- One person turns this to raise and lower a drill press table. 5,000 a year.
- Datum: the shaft's axis and the face of the bracket from which it comes out.
- Shaft: 13.95 mm in diameter, 22 mm long outside the face, with a flat 1.5 mm deep along its last 18 mm.
- Handle: a bought revolving grip, 22 mm thick and 50 mm long, on a spindle with 11 mm of M8 thread. It points away from the bracket.
- Obstacle: the table can be tilted by 45° and turned. Its corner then comes as near as 47 mm to the shaft's axis; 76 mm from the axis it reaches 46 mm in front of the face.
- Work: table and load weigh 335 N and rise 6.3 mm a turn; friction comes on top. The effort should be light.
- Used in a workshop, with oily hands, chips and cutting fluid.

The table's corner decides the shape. A flat crank would strike it, so the arm steps outward between hub and handle. The eye for the handle lies between 47 and 60 mm from the hub's foot and passes in front of the corner.

The handle turns at a radius of 65 mm. Before friction that takes 335 × 6.3 / (2π × 65) = 5 N, which leaves ample reserve for the losses in worm, gear and slide.

The hub is 32 mm across and 22 mm long, as long as the shaft. Its 9 mm wall gives thread to an M6 set screw, which presses on the shaft's flat. The screw's hole points away from the arm, so a key can reach it. The eye is 13 mm long and takes all 11 mm of the handle's thread.

Sand-cast iron gives hub, stepped arm and eye in one piece, without bending or welding. The pattern lies on its side, and only hub and eye are faced and drilled.

CAD program (build123d, mm):

```python
"""Crank. The hub stands on z = 0; the arm is cranked outward along +x."""

import math
from build123d import *

DRAFT = 2  # degrees
STOCK = 2  # on the faces of castings that are machined
BLEND = 3  # in the inside corners of castings
WORM_SHAFT = 14
CRANK_R, CRANK_ANGLE, CRANK_HUB_D, CRANK_HUB_L, CRANK_REACH = 65, 237, 32, 22, 60  # its eye passes outside the corner of the tilted table
CRANK_EYE_D, CRANK_EYE_L, CRANK_SINK_D = 19, 13, 18
CRANK_T, CRANK_BENDS = 10, (20, CRANK_R - 13)
CUT = Mode.SUBTRACT
Z = Vector(0, 0, 1)


def polar(r, angle):
    return r * math.cos(math.radians(angle)), r * math.sin(math.radians(angle))


def tan(angle):
    return math.tan(math.radians(angle))


def outline(corners, plane=Plane.XY, grow=0):
    """A closed sketch through corners (u, v) or (u, v, radius), grown all round if asked."""
    points, ends = [Vector(c[0], c[1]) for c in corners], []
    for k, corner in enumerate(corners):
        p = points[k]
        a, b = (points[k - 1] - p).normalized(), (points[(k + 1) % len(points)] - p).normalized()
        if len(corner) == 2:
            ends.append((p, None, p))
        else:
            r, half = corner[2], math.acos(a.dot(b)) / 2
            ends.append((p + a * (r / math.tan(half)), p + (a + b).normalized() * (r / math.sin(half) - r), p + b * (r / math.tan(half))))
    with BuildSketch(plane) as sketch:
        with BuildLine():
            for (start, middle, end), following in zip(ends, ends[1:] + ends[:1]):
                if middle is not None:
                    ThreePointArc(start, middle, end)
                if (following[0] - end).length > 1e-5:
                    Line(end, following[0])
        make_face()
        if grow:
            offset(amount=grow, kind=Kind.INTERSECTION)
    return sketch.sketch


def oblong(u0, u1, v0, v1, r=0):
    return [(u, v, r) if r else (u, v) for u, v in ((u0, v0), (u1, v0), (u1, v1), (u0, v1))]


def prism(corners, plane, length, taper=0, mode=Mode.ADD, grow=0, both=False):
    """Extrudes an outline along its plane's normal, or against it if the length is negative."""
    return extrude(outline(corners, plane, grow), abs(length), dir=plane.z_dir * math.copysign(1, length), taper=taper, both=both, mode=mode)


def turned(profile, at=(0, 0, 0), way=Z, mode=Mode.ADD):
    """Revolves a profile of (r, z) or (r, z, radius) about an axis."""
    frame = Plane(origin=at, z_dir=way)
    return revolve(outline(profile, Plane(frame.origin, frame.x_dir, -frame.y_dir)), Axis(at, way), mode=mode)


def block(x0, x1, y0, y1, z0, z1, mode=Mode.ADD):
    with Locations(((x0 + x1) / 2, (y0 + y1) / 2, (z0 + z1) / 2)):
        Box(abs(x1 - x0), abs(y1 - y0), abs(z1 - z0), mode=mode)


def boss(at, way, d, length, taper=0, mode=Mode.ADD):
    turned([(0, 0), (d / 2, 0), (d / 2 - length * tan(taper), length), (0, length)], at, way, mode)


def bore(at, way, d, depth):
    boss(at, way, d, depth, mode=CUT)


def drafted(x0, x1, z0, z1):
    """Gives draft to the flat ends of a casting that is parted on y = 0."""
    prism(oblong(x0, x1, z0, z1), Plane.XZ, 100, 1.2, Mode.INTERSECT, both=True)


def countersink(at, way, d):
    turned([(0, -1), (d / 2 + 1, -1), (0, d / 2)], at, way, CUT)


def crank_pattern():
    """Parted on y = 0."""
    r, eye, (near, far) = CRANK_HUB_D / 2, CRANK_EYE_D / 2, CRANK_BENDS
    low, high = (z - 1 - CRANK_T for z in (CRANK_HUB_L, CRANK_REACH))
    with BuildPart() as arm:
        side = [(0, low), (near + 2, low, CRANK_T), (far + 2, high, 4), (CRANK_R, high),
                (CRANK_R, high + CRANK_T), (far - 2, high + CRANK_T, CRANK_T), (near - 2, low + CRANK_T, BLEND), (0, low + CRANK_T)]
        prism(side, Plane.XZ, r, DRAFT, both=True)
        prism([(0, 0.5 - r), (CRANK_R, 0.5 - eye), (CRANK_R, eye - 0.5), (0, r - 0.5)], Plane.XY, CRANK_REACH, mode=Mode.INTERSECT)
    with BuildPart() as casting:
        turned([(0, -5), (r, -5), (r, CRANK_HUB_L - 0.3, 2), (0, CRANK_HUB_L + 0.5)])
        add(arm.part)
        fillet([edge for edge in casting.edges(Select.NEW) if edge.center().Z < low + 1], BLEND)
        turned([(0, -0.4), (eye, 0.2, 1), (eye, CRANK_EYE_L + 5), (0, CRANK_EYE_L + 5)], (CRANK_R, 0, CRANK_REACH - CRANK_EYE_L))
        drafted(-50, 100, -STOCK, CRANK_REACH + STOCK)
    return casting.part


with BuildPart() as crank:
    add(crank_pattern())
    block(-50, 100, -50, 50, 0, CRANK_REACH, Mode.INTERSECT)
    bore((0, 0, 0), Z, WORM_SHAFT, CRANK_HUB_L + 1)
    countersink((0, 0, CRANK_HUB_L), -Z, CRANK_SINK_D)
    bore((CRANK_R, 0, CRANK_REACH), -Z, 8, CRANK_EYE_L + 1)
    bore((0, 0, CRANK_HUB_L / 2), (*polar(1, -CRANK_ANGLE), 0), 6, CRANK_HUB_D / 2 + 1)

result = crank.part
```
